- Carries two lever microswitches that tell a controller when a sliding carrier nears each end of its stroke.
- Datum: the motor plate's front face and the drive's axis; y across, z up.
- Motor plate: a 2.4 mm hole at (23.7, -14.9).
- Front cap: its face is 100 mm ahead, with a 3.2 mm hole, 4.5 mm deep, on the same line.
- Switches: cases 6.4 mm thick, whose backs lie at y = 21.2. Their mounting holes are 2.35 mm, 9.5 mm apart and at z = -14.9, centred 14.9 and 87.1 mm from the datum.
- Screws: thread-forming, 2.2 x 13 mm for the switches and 2.2 x 9.5 mm through the motor plate, which is 3 mm thick.
- Room: a can of 33 mm inner radius outside; the carrier passes above z = -6.2.
- Two guide rods set the distance from plate to cap, and this part must not disturb it.
- Dry; the levers press with about 1 N. 20 a year.

With loads near 1 N, position matters more than strength. PA12 printed from powder takes thread-forming screws directly, so there are no inserts or nuts: all pilots are 1.7 mm.

The body is a plain bar, 5 x 6.5 mm. Its flat side is the switches' seat at y = 21.2, and its outer corner stays about 1 mm inside the can. Four cross holes take the switches.

The bar is 99.7 mm long. The 0.3 mm gap leaves the guide rods to set the distance between cap and plate. A 3 mm peg, 4 mm long, drops into the cap, and one screw through the motor plate holds the other end, so the bar goes in before the motor and is fixed from behind. Peg and screw share one line, so only the screw's clamping keeps the bar from turning. That is enough for the levers, but the screw must be tight.

The model, in build123d:

```python
"""Switch rail. Screwed to the motor plate at z = 0 and pegged in the front cap.

The origin is on the bar's own axis, at y = 23.7, z = -14.9 of the brief's datum. Here z runs ahead to the cap, x is the brief's y (across) and y is its z (up).
"""

from build123d import *

STROKE = 78
LOW = (Align.CENTER, Align.CENTER, Align.MIN)
CAP_X = -205
CAP_T = 11
PLUG_L = 14
PUSH_FLANGE_T = 6
CARRIER_T = 8
COLLAR_W = 8
MICRO_HX = -8.6  # lever's hinge along x
MICRO_PITCH = 9.5  # between the mounting holes
CAM_REACH = 15.5
RAIL_W, RAIL_H, RAIL_PEG, RAIL_PEG_L, RAIL_PILOT = 5, 6.5, 3, 4, 1.7  # carries both switches
CAN_X = CAP_X - CAP_T
INNER_X = CAN_X - PLUG_L
CARRIER_X = INNER_X - PUSH_FLANGE_T - STROKE - CARRIER_T
PUSH_X = CARRIER_X + CARRIER_T
MOUNT_X = CARRIER_X - COLLAR_W
GUIDE_L = INNER_X - MOUNT_X
RAIL_L = GUIDE_L - 0.3
HOME_X, END_X = CARRIER_X + CAM_REACH + MICRO_HX, PUSH_X + STROKE - CAM_REACH - MICRO_HX


def turned(*profile):
    """The half section of a round piece, from corners (radius, z)."""
    with BuildSketch(Plane.XZ, mode=Mode.PRIVATE) as half:
        Polygon(*profile, align=None)
    return half.sketch


with BuildPart() as rail:
    Box(RAIL_W, RAIL_H, RAIL_L, align=LOW)
    revolve(Pos(0, 0, RAIL_L) * turned((0, 0), (RAIL_PEG / 2, 0), (RAIL_PEG / 2, RAIL_PEG_L - 0.5), (RAIL_PEG / 2 - 0.5, RAIL_PEG_L), (0, RAIL_PEG_L)), Axis.Z)
    Cylinder(RAIL_PILOT / 2, 7.5, align=LOW, mode=Mode.SUBTRACT)
    with Locations(*[Pos(0, 0, x - MOUNT_X + side * MICRO_PITCH / 2) * Rot(0, 90, 0) for x in (HOME_X, END_X) for side in (-1, 1)]):
        Hole(RAIL_PILOT / 2)

result = rail.part
```
